Two side walls carry a vertical lift on its rails, which makes 300 a year, in dry air up to 80 °C. Measured from the lower end, with y across and depth from the carriage face, each takes two size 15 carriages centred at heights 20 and 101.5 mm (34 mm wide, M4 threads 5 mm deep on 26 x 26 mm), a plate at either end, 133 mm apart, with M5 screws at y 0 and ±22, 6 mm deep, and on the inside a 14 mm reducer plate, its underside at 38 mm, whose tapped edge (M5 at y ±24, height 45) ends 10 mm deep with its shim. A tilting moment of 116 N m, shared by both walls, pushes the carriages sideways; their screws are tightened last, from inside, with the frame closed.

Each carriage takes 116 / (2 x 0.0815) = 0.7 kN across its rail. A shoulder 4 mm high along one side sets both carriages in line and takes the push of the one pressed against it; the screws hold the other.

The wall is milled from 6061 plate and is 12 mm thick beside the shoulder. The M4 heads are sunk 6.5 mm from the inside, which leaves 5.5 mm under them, so a 10 mm screw gets 4.5 mm of the carriage's 5 mm of thread. The end threads have at least 3.5 mm of metal toward either face; at the lower end the outer two have 2.5 mm toward the M4 counterbores.

A groove 2 mm deep and 14.1 mm wide carries the reducer plate's edge, so its height does not depend on screw friction. It starts 1 mm above the lower carriage's counterbores, which stay open for the last tightening. The plate's own screws come from outside, and their counterbores lie 2 mm outside the carriages' width.

CAD program (CadQuery, mm):

```python
"""Cheek. Two carriages sit on its outer face, x = 0, with their datum sides against the shoulder. The reducer plate lies in the groove of the
other face, clear of the carriages' screws, which are torqued last, with the lift on its rails."""

import cadquery as cq

SIDES = (-1, 1)


def corners(x, y):
    return [(i * x, j * y) for j in SIDES for i in SIDES]


PITCH = {3: 0.5, 4: 0.7, 5: 0.8, 6: 1, 8: 1.25, 10: 1.5}
CLEAR = {3: 3.4, 4: 4.5, 5: 5.5, 6: 6.6, 8: 9}
COUNTERBORE = {3: 6.5, 4: 8, 5: 10, 6: 11}
END_TAP = 14
BELLOWS_L = 155
END_RING_H = 10
SUPPORT_H = 53
Z_SUPPORT = -BELLOWS_L - 2 * END_RING_H
Z_BEARING = Z_SUPPORT - SUPPORT_H
CLAMP_T = 12
CARRIAGE_W, CARRIAGE_HOLES, Z_CARRIAGES = 34, corners(13, 13), (-271.5, -353)
CHEEK_T, CHEEK_W, CHEEK_H, CHEEK_GROOVE, GROOVE_PLAY, CHEEK_SINK, CHEEK_SHOULDER = 12, 64, 133, 2, 0.1, 6.5, 4
CHEEK_ENDS, CHEEK_TIES = (-22, 0, 22), (-24, 24)
Z_LIFTING = Z_BEARING - CLAMP_T - CHEEK_H
Z_REDUCER = -321
REDUCER_PLATE_T = 14


def core(d):
    return round(d - PITCH[d] + 0.01, 1)


def tap(body, plane, points, d, depth):
    """Blind tapped holes, with the core hole three pitches deeper."""
    body = body.copyWorkplane(plane).pushPoints(points).hole(d, depth)
    return body.copyWorkplane(plane).pushPoints(points).hole(core(d), depth + 3 * PITCH[d])


def sunk(d):
    return d + 0.5


groove = Z_REDUCER - REDUCER_PLATE_T / 2 - Z_LIFTING
carriages = [(z + step - Z_LIFTING, y) for z in Z_CARRIAGES for y, step in CARRIAGE_HOLES]
ends = [(y, 0) for y in CHEEK_ENDS]

cheek = (
    cq.Workplane("XY", origin=(-CHEEK_T, 0, 0))
    .box(CHEEK_T, CHEEK_W, CHEEK_H, centered=(False, True, False))
    .union(
        cq.Workplane("XY", origin=(0, -CHEEK_W / 2, 0))
        .box(CHEEK_SHOULDER, (CHEEK_W - CARRIAGE_W) / 2, CHEEK_H, centered=False)
    )
    .cut(
        cq.Workplane("XY", origin=(-CHEEK_T, 0, groove + GROOVE_PLAY / 2))
        .box(2 * CHEEK_GROOVE, CHEEK_W, REDUCER_PLATE_T + GROOVE_PLAY)
    )
)
cheek = (
    cheek.copyWorkplane(cq.Workplane("ZY", origin=(-CHEEK_T, 0, 0)))
    .pushPoints(carriages)
    .cboreHole(CLEAR[4], COUNTERBORE[4], CHEEK_SINK, CHEEK_T)
)
cheek = (
    cheek.copyWorkplane(cq.Workplane("YZ"))
    .pushPoints([(y, groove) for y in CHEEK_TIES])
    .cboreHole(CLEAR[5], COUNTERBORE[5], sunk(5), CHEEK_T)
)
cheek = (
    cheek.copyWorkplane(cq.Workplane("YZ", origin=(CHEEK_SHOULDER, 0, 0)))
    .pushPoints([(CHEEK_TIES[0], groove)])
    .hole(COUNTERBORE[5], CHEEK_SHOULDER)
)
top = cq.Workplane(cq.Plane(origin=(-CHEEK_T / 2, 0, CHEEK_H), xDir=(0, 1, 0), normal=(0, 0, 1)))
bottom = cq.Workplane(cq.Plane(origin=(-CHEEK_T / 2, 0, 0), xDir=(0, 1, 0), normal=(0, 0, -1)))
cheek = tap(cheek, top, ends, 5, END_TAP)
cheek = tap(cheek, bottom, ends, 5, END_TAP)

result = cheek
```
